Inside the belt cover of a drill press, one small part must take the screw that shuts the lid and carry the switch that senses it. Datum: middle of the tray's underside, z up.

- Tray: steel, floor's upper face at z = 1, side wall's inner face at y = -99. The lid's wall continues above it in the same plane.
- Lid screw: M6 x 12, pointing to +y at x = 5, z = 45. It is used at every speed change.
- Switch: 10.3 thick, its middle plane at y = -89.15. M3 x 14 screws go through it at x = 44.1, z = 43.2 and at x = 21.9, z = 32.9.
- A striker on the lid comes down over the switch, from x = 18.7 to 34.7. It reaches to y = -95 at z = 54.5.
- Coated together with the tray. 5,000 a year.

Screw and switch both face the same wall, so one upright plate with a foot serves them. It is blanked from DC01 and bent once; the foot, 22 long, is spot-welded to the tray's floor.

The switch's thickness puts the plate's inner face at y = -94.3. At 3 mm thick, the plate stays 1.7 mm off the cover's wall and gives each M3 screw six threads, so the switch needs no nuts. For M6, 3 mm would be only three threads, and that screw is used often; an 8 mm hole there takes the pilot of a weld nut.

Beside the lid screw the plate rises to z = 54. From x = 15 on it is cut down to 48, since the striker's foot overlaps the plate's thickness and would otherwise come close to landing on it; 6.5 mm remains between them. The upper corners are rounded.

The part in CadQuery (millimetres):

```python
"""Lid catch. Stands on the tray's floor; takes the lid's screw and its switch."""

import cadquery as cq

WELD_NUT_HOLE = {4: 6, 6: 8}
COVER_T = 1
COVER_W = 200
LID_SCREW_X = 5
LID_SCREW_Z = 45
CATCH_T, CATCH_X, CATCH_TOP, CATCH_FOOT = 3, (-5, 52), 54, 22
CATCH_Y = -COVER_W / 2 + COVER_T + 1.7
LID_SWITCH_X = 33
TAPPET_Z = 47
CATCH_EDGE = [(CATCH_X[1], TAPPET_Z + 1, 3), (LID_SCREW_X + 10, TAPPET_Z + 1, 2), (LID_SCREW_X + 10, CATCH_TOP, 3), (CATCH_X[0], CATCH_TOP, 3)]  # as (x, z)
MICRO_HOLES = [(-11.1, 5.15), (11.1, -5.15)]
MICRO_FREE = 10.75
MICRO_PRESSED = 1.8
MICRO_REACH = MICRO_FREE - MICRO_PRESSED

y, z, t, (x0, x1) = CATCH_Y, COVER_T, CATCH_T, CATCH_X
toe = y + CATCH_FOOT

# Bent strip: upright and foot
catch = (
    cq.Workplane("YZ", origin=(x0, 0, 0))
    .moveTo(y, CATCH_TOP)
    .lineTo(y, z + 2 * t)
    .tangentArcPoint((y + 2 * t, z), relative=False)
    .lineTo(toe, z)
    .lineTo(toe, z + t)
    .lineTo(y + 2 * t, z + t)
    .tangentArcPoint((y + t, z + 2 * t), relative=False)
    .lineTo(y + t, CATCH_TOP)
    .close()
    .extrude(x1 - x0)
)

# Step in the top edge, beside the screw
step_x, step_z = LID_SCREW_X + 10, TAPPET_Z + 1
catch = catch.cut(
    cq.Workplane("XY", origin=(step_x, y - 1, step_z))
    .box(x1 - step_x + 1, t + 2, CATCH_TOP - step_z + 1, centered=False)
)

# Rounded corners
for corner_x, corner_z, radius in CATCH_EDGE:
    corner = cq.selectors.NearestToPointSelector((corner_x, y + t / 2, corner_z))
    catch = catch.edges("|Y").edges(corner).fillet(radius)
catch = catch.edges("|Z and >Y").fillet(t)

# Holes for the lid's screw and the switch
switch_z = TAPPET_Z - MICRO_REACH
holes = (
    cq.Workplane("XZ", origin=(0, y + t, 0))
    .pushPoints([(LID_SCREW_X, LID_SCREW_Z)])
    .circle(WELD_NUT_HOLE[6] / 2)
    .pushPoints([(LID_SWITCH_X - u, switch_z + v) for u, v in MICRO_HOLES])
    .circle(3 / 2)
    .extrude(t)
)

result = catch.cut(holes)
```
